- Hides the bare top of a metal shoulder bracket that shows through a notch in the arm's cover.
- Datum: the shoulder's centre; x outward, y backward, z up (left side).
- The bracket's flat top is at z = 20, from the drum inward to x = −54, y −22 to 20.5. The piece is fixed there.
- A fixed drum Ø72 lies round the y axis.
- The chest-side drive's face is at x = −56, and the bracket turns in front of it.
- The arm's cover swings about y, with a notch 52 mm wide, its bottom corners rounded by 10 mm. With the arm raised to 110°, the notch's edge comes to x = −28.7, z = 38 outside and x = −27.8, z = 35.5 inside.
- Right and left need one each, 80 a year. No load but handling. Black.

The swinging cover decides the shape. The outer side slants from x = −27 at z = 30 to x = −38 at z = 50, and so stays about 2 mm clear of the notch's edge with the arm fully raised, and 1.4 mm clear of the notch's rounded corners. At 38 mm wide it has 7 mm on each side in the notch.

Its underside is flat for bonding to the bracket, and a hollow of Ø73 leaves 0.5 mm round the drum. The inner end stops at x = −54, 2 mm short of the drive's face. The top rises to z = 51.3, with corners rounded by 16 mm.

The shape is the same front to back, so one piece serves both shoulders. It is a small solid block of sintered PA12, smoothed and painted. No mould pays at 80 a year.

The part in build123d (millimetres):

```python
"""Yoke fairing. Round the shoulder's centre. It is bonded on the yoke's neck, and ends where the cover's notch comes to with the arm raised."""

import math
from dataclasses import dataclass
from build123d import *

SHOULDER = (208, 36, 1330)
FAR = 400
ADD, CUT, KEEP = Mode.ADD, Mode.SUBTRACT, Mode.INTERSECT
BOTH = (1, -1)
VIEWS = {"X": Plane.YZ, "Y": Plane.XZ, "Z": Plane.XY}  # sketches in (y, z), (x, z) and (x, y)
AXES = {"X": Vector(1, 0, 0), "Y": Vector(0, 1, 0), "Z": Vector(0, 0, 1)}
X, Y, Z = AXES.values()


def sin(angle):
    return math.sin(math.radians(angle))


def cos(angle):
    return math.cos(math.radians(angle))


def polar(radius, angle, centre=(0, 0)):
    return centre[0] + radius * cos(angle), centre[1] + radius * sin(angle)


def bolt_circle(d, count, start=0, centre=(0, 0)):
    return [polar(d / 2, start + 360 * k / count, centre) for k in range(count)]


def outline(points, r=0):
    """A polygon of (u, v) or (u, v, radius), with its corners rounded by r where they name no radius."""
    corners, runs = [Vector(p[0], p[1]) for p in points], []
    for k, p in enumerate(corners):
        radius = points[k][2] if len(points[k]) > 2 else r
        back, on = corners[k - 1] - p, corners[(k + 1) % len(corners)] - p
        a, b = back.normalized(), on.normalized()
        half = math.acos(max(-1, min(1, a.dot(b)))) / 2
        if not radius or half > 1.56:
            runs.append((p,))
            continue
        reach = min(radius / math.tan(half), 0.499 * back.length, 0.499 * on.length)
        radius = reach * math.tan(half)
        runs.append((p + a * reach, p + (a + b).normalized() * (radius / math.sin(half) - radius), p + b * reach))
    edges = []
    for run, following in zip(runs, runs[1:] + runs[:1]):
        if len(run) == 3:
            edges.append(Edge.make_three_point_arc(*run))
        edges.append(Edge.make_line(run[-1], following[0]))
    face = Face(Wire(edges))
    return face if face.normal_at().Z > 0 else -face


def both_sides(half):
    """The points of a symmetric outline from those with u >= 0."""
    return [*half, *((-p[0], *p[1:]) for p in reversed(half) if p[0])]


def rect(u0, u1, v0, v1, r=0):
    return outline([(u0, v0), (u1, v0), (u1, v1), (u0, v1)], r)


def disc(d, at=(0, 0)):
    return Face(Wire.make_circle(d / 2, Plane((*at, 0))))


def pad(axis, sketches, lo=-FAR, hi=FAR, mode=ADD):
    """Extrudes one sketch, or a list of them, in the part that is being built."""
    sketches = sketches if isinstance(sketches, list) else [sketches]
    extrude([(VIEWS[axis] * s).translate(AXES[axis] * lo) for s in sketches], hi - lo, dir=AXES[axis], mode=mode)


def pocket(axis, sketches, lo=-FAR, hi=FAR):
    pad(axis, sketches, lo, hi, CUT)


def trim(axis, sketch, lo=-FAR, hi=FAR):
    """Keeps what lies within the sketch."""
    pad(axis, sketch, lo, hi, KEEP)


def holes(axis, d, points, lo=-FAR, hi=FAR):
    pocket(axis, [disc(d, p) for p in points], lo, hi)


def frame(origin, z_dir, x_dir):
    return Plane(origin, x_dir=x_dir, z_dir=z_dir).location


FRONT, LIP = -1.5, -4  # front face, and the front of the output bearing
REGISTER = 1.5
PARTITION = 5
BOARD_T = 1.6
CAP_RIM = 2.5
GLUED = 0.04
SNUG = 0.01
SET_SCREW = 3
ROTOR_STOP = 0.8
MAGNET_GAP = 1.5
VH_PITCH, VH_WINDOW = 3.96, 13


@dataclass(frozen=True)
class Motor:
    """A frameless motor, and what goes with it: cable tube, driver board and cap."""
    name: str
    d: float  # of the housing
    stator: float
    gap: float  # the stator's bore
    bore: float  # the rotor's
    stack: float
    coil: float  # height of the end windings
    pin: float  # diameter of the phase pins
    tube: float  # outside of the cable tube
    boss: float  # of the cap
    way: float  # the cap's hole for the cable grip
    screws: tuple  # circle, count and first angle of the M3 screws at the back
    plugs: tuple  # radius and half angle at which the two bus sockets stand, their JST series and pins, and their windows if these are round
    torque: float
    grams: tuple  # stator, rotor

    board = property(lambda m: m.stator + 1.6)
    encoder = property(lambda m: (m.bore + 2 * ROTOR_STOP, m.gap - 2, m.coil - MAGNET_GAP))  # the ring on the rotor: inside, outside, thickness
    back_holes = property(lambda m: bolt_circle(*m.screws))
    sockets = property(lambda m: [polar(m.plugs[0], 90 + way * m.plugs[1]) for way in (1, -1)])
    phases = property(lambda m: [polar((m.stator + m.gap) / 4 - 1, 270 + k * 400 * m.pin / m.stator) for k in (-1, 0, 1)])
    windows = property(lambda m: [Pos(*p) * Rot(0, 0, way * m.plugs[1]) * rect(-m.plugs[3] * VH_PITCH / 2 - 1.2, m.plugs[3] * VH_PITCH / 2 + 1.2, -VH_WINDOW / 2, VH_WINDOW / 2, 2.5) for p, way in zip(m.sockets, BOTH)])


@dataclass(frozen=True)
class Cycloid:
    """One stage: two discs, half a turn apart on their eccentrics, roll in a fixed ring of pins. Each has one lobe less than there are pins, and that number is the ratio."""
    pins: int
    circle: float
    pin: float
    throw: float
    dowels: tuple  # in the ring's end: size, circle, count; each stands midway between two pins, with a wall of 1.4 or more to both


@dataclass(frozen=True)
class Module:
    name: str
    motor: Motor
    race: tuple  # the crossed roller bearing: bore, outside, width
    nut: tuple  # outside of the ring nut, and of the seal that runs on it
    gear: tuple  # outside, length
    reducer: object  # a Cycloid, or the size of a strain wave gear of 100 to 1
    bearings: tuple  # of the rotor, at the front and at the back: name, bore, outside, width
    nose: float  # pilot on the front face
    front: tuple  # screw, circle, count, first angle
    output: tuple  # screw, circle, count, first angle
    pilot: float  # recess in the output
    dowel: float  # in the output, on +y between two screws
    rating: tuple  # N m rated, N m peak, degrees a second
    grams: tuple  # the reducer's ring, output and input

    wave = property(lambda m: not isinstance(m.reducer, Cycloid))
    ratio = property(lambda m: 100 if m.wave else m.reducer.pins - 1)
    hub = property(lambda m: m.race[0])
    rollers = property(lambda m: LIP - m.race[2])  # back of the output bearing
    face = property(lambda m: m.rollers + (0 if m.wave else REGISTER))  # front of the housing
    gears = property(lambda m: m.rollers - 1)
    wall = property(lambda m: m.gears - m.gear[1] - 0.5)  # front of the partition
    nest = property(lambda m: m.gears - (0 if m.wave else 1.5))  # back of the rotor's front bearing
    boss = property(lambda m: m.wall - 1 - m.bearings[1][3])  # and of its back one
    stack = property(lambda m: m.wall - PARTITION - 0.7 - m.motor.coil)  # front of the stator's stack
    board = property(lambda m: m.stack - m.motor.stack - m.motor.coil - 1)  # the board's face toward the motor
    back = property(lambda m: m.board - BOARD_T)  # and its other face
    end = property(lambda m: m.back - REGISTER)  # of the housing
    rim = property(lambda m: m.end - CAP_RIM)  # the face that a bracket takes at the back
    ring_top = property(lambda m: m.gears - m.gear[1] + 6 if m.wave else m.rollers)
    mesh = property(lambda m: m.reducer * 2.54 if m.wave else m.reducer.circle)  # where the ring's teeth or pins lie
    ring_pin = property(lambda m: 3 if m.wave else m.reducer.dowels[0])
    ring_pins = property(lambda m: bolt_circle(m.gear[0] - 5, 4, 45) if m.wave else bolt_circle(*m.reducer.dowels[1:], 180 / m.reducer.pins))
    input_top = property(lambda m: m.gears - (m.gear[1] - 12 if m.wave else 2))  # end of the input's hub
    seat = property(lambda m: m.bearings[1][1] + (SNUG if m.wave else -0.5))  # of the input on the shaft
    flats = property(lambda m: m.bearings[0][1] + 0.6)  # across those of an eccentric's seat
    set_screw = property(lambda m: Rot(0, 0, 180 / m.front[2]) * frame((m.seat / 2 + SET_SCREW, 0, m.input_top - 3), X, Z))
    case_dowel = property(lambda m: {4: (4, 24), 3: (3, 20)}[m.front[0]])  # diameter, length
    case_hole = property(lambda m: m.case_dowel[0] + GLUED)  # reamed, in housing, cover and bracket
    case_holes = property(lambda m: bolt_circle(m.front[1], 2, 0 if m.front[3] else 90))
    front_holes = property(lambda m: bolt_circle(*m.front[1:]))
    output_holes = property(lambda m: bolt_circle(*m.output[1:]))


MOTOR_60 = Motor("60", 72, 60, 43, 33, 10, 4, 1.2, 9, 60, 8, (67, 6, 0), (19, 44, "PHD", 8, 17), 0.5, (125, 50))
ARM_BEARINGS = (("6701", 12, 18, 4),) * 2
UPPER = Module("Shoulder", MOTOR_60, (40, 56, 8), (46, 52), (60, 22), 17, ARM_BEARINGS, 56, (3, 66, 6, 0), (4, 29, 6, 0), 20, 4, (24, 54, 170), (70, 110, 40))


@dataclass(frozen=True)
class Saddle:
    """On one module's output, it carries the next by its front face. Drawn in that module's frame, with the first along +y."""
    carried: Module
    parent: Module
    reach: float  # from the carried module's axis to the parent's output
    cross: float  # z of the parent's axis
    plate: float
    half: float  # half the neck's width
    boss: tuple  # diameter and length of the round end
    grip: float  # metal under the heads of the screws in the parent's output
    way: tuple  # bore for the cable, and the floor of its channel along the saddle
    sleeve: float = 0  # a wall round the carried module, which tapers from the neck's depth to the plate's far side

    top = property(lambda s: FRONT + s.plate)
    neck = property(lambda s: s.reach - s.boss[1])
    low = property(lambda s: s.cross - s.boss[0] / 2 - 1)
    channel = property(lambda s: s.parent.output[1] / 4)  # half its width
    bolts = property(lambda s: [(x, s.cross + z) for x, z in s.parent.output_holes])


SHOULDER_FACE, ROLL_OUTPUT = 152, -35  # x of the shoulder's pitch output; y of its roll output in the arm's frame
YOKE = Saddle(UPPER, UPPER, SHOULDER[0] - SHOULDER_FACE, ROLL_OUTPUT, 6, 20, (39, 2), 8, (7, 46))

half = YOKE.boss[0] / 2 - 0.5
with BuildPart() as fairing:
    pad("Y", outline([(-YOKE.neck, YOKE.half), (-YOKE.neck, 52, 5), (-38, 50, 10), (-27, 30), (-27, YOKE.half)]), -half, half)
    trim("X", outline(both_sides([(half, 0), (half, 52, 16)])))
    holes("Y", UPPER.motor.d + 1, [(0, 0)])

result = fairing.part
```
